Please design a guard for a motor's shaft end in transit. The shaft is 19 mm across, and its tip stands 35 mm from the mounting face. A key 6 mm wide lies along the last 25 mm, with its top 12 mm from the axis. At 5.5 mm from the face the shaft steps up to 19.6 mm, and the guard should stop short of that step.

It is pushed on by hand at the end of the line, must stay on through the shaking of a lorry, and comes off by hand at the customer's. It protects the ground surface, the key and the edge of the tip from knocks, and mustn't scratch them. After that it is thrown away or used again. 20,000 a year.

A soft cap that grips by its own stretch needs no fastening. LDPE is soft enough not to mark ground steel, and it is injection-moulded with a 0.9 mm wall.

The cap is 38.5 mm long. With its mouth 6 mm from the mounting face, its closed end stands 8.6 mm clear of the tip, so a blow dents plastic before it reaches steel.

The mouth is 0.3 mm clear of the shaft all round, for an easy start. The inside narrows by 0.6 degrees a side, which also frees it from the mould. Three small ribs along the bore meet the shaft about 10 mm in and grip the last 20 mm, up to 0.4 mm tight on diameter at the tip. They crush a little, so the fit doesn't hang on the bore's exact size.

A channel on one side, 7.6 mm wide and reaching 14.3 mm from the axis at the mouth, clears the key.

CAD program (FreeCAD, mm):

```python
"""Shaft sleeve."""

import math
import FreeCAD as App
import Part
from FreeCAD import Vector

SHAFT_D = 19
KEY_W = 6
SLEEVE_L = 38.5
SLEEVE_T = 0.9
SLEEVE_KEY_TOP = 14
SLEEVE_DRAFT = 0.6
SLEEVE_KEY_R, SLEEVE_END_R = 2, 0.8
SLEEVE_RIB_H, SLEEVE_RIB_R = 0.2, 1  # three crush ribs grip the last 20 of the shaft, up to 0.4 tight
SLEEVE_MOUTH_R = SHAFT_D / 2 + 0.3
Z = Vector(0, 0, 1)


def lean(depth, angle):
    return depth * math.tan(math.radians(angle))


def key_wire(x0, x1, w, r, z):
    """The key's outline at height z, from x0 to x1 and w to each side, its far corners rounded."""
    m = r * math.sqrt(0.5)
    a, b = Vector(x0, -w, z), Vector(x1 - r, -w, z)
    c, d = Vector(x1, -w + r, z), Vector(x1, w - r, z)
    e, f = Vector(x1 - r, w, z), Vector(x0, w, z)
    return Part.Wire([
        Part.LineSegment(a, b).toShape(),
        Part.Arc(b, Vector(x1 - r + m, -w + r - m, z), c).toShape(),
        Part.LineSegment(c, d).toShape(),
        Part.Arc(d, Vector(x1 - r + m, w - r + m, z), e).toShape(),
        Part.LineSegment(e, f).toShape(),
        Part.LineSegment(f, a).toShape(),
    ])


def sleeve_form(grow, length):
    """The shipping sleeve's inside, grown by that much, from its mouth along z."""
    slack = SLEEVE_MOUTH_R - SHAFT_D / 2
    inset = lean(length, SLEEVE_DRAFT)
    radius = SLEEVE_MOUTH_R + grow
    key_top = SLEEVE_KEY_TOP + slack + grow
    key_w = (KEY_W + 1) / 2 + slack + grow
    key_r = SLEEVE_KEY_R + grow

    # the key's sides meet the round here
    x = math.sqrt(radius**2 - key_w**2)
    angle = math.degrees(math.asin(key_w / radius))
    low, high = Vector(x, -key_w, 0), Vector(x, key_w, 0)

    barrel = Part.makeCone(radius, radius - inset, length, Vector(0, 0, 0), Z, 360 - 2 * angle)
    barrel = barrel.rotated(Vector(0, 0, 0), Z, angle)
    key = Part.makeLoft([
        key_wire(x, key_top, key_w, key_r, 0),
        key_wire(x, key_top - inset, key_w - inset, key_r - inset, length),
    ], True, True)

    # between them, the draft rounds the two inward corners
    throat = Part.Face(Part.makePolygon([Vector(0, 0, 0), low, high, Vector(0, 0, 0)]))
    throat = throat.extrude(Vector(0, 0, length))
    for corner in (low, high):
        throat = throat.cut(Part.makeCone(0, inset, length, corner))

    form = barrel.multiFuse([throat, key]).removeSplitter()
    end_edges = [e for e in form.Edges if e.CenterOfMass.z > length - 0.01]
    return form.makeFillet(SLEEVE_END_R + grow, end_edges)


outer, inner = sleeve_form(SLEEVE_T, SLEEVE_L), sleeve_form(0, SLEEVE_L - SLEEVE_T)

room = inner
rib = Part.makeCone(
    SLEEVE_RIB_R,
    SLEEVE_RIB_R + lean(SLEEVE_L, SLEEVE_DRAFT),
    SLEEVE_L,
    Vector(SLEEVE_MOUTH_R - SLEEVE_RIB_H + SLEEVE_RIB_R, 0, 0),
)
for angle in (60, 180, 300):
    room = room.cut(rib.rotated(Vector(0, 0, 0), Z, angle))

sleeve = outer.cut(room).removeSplitter()

result = sleeve
Part.show(result)
```
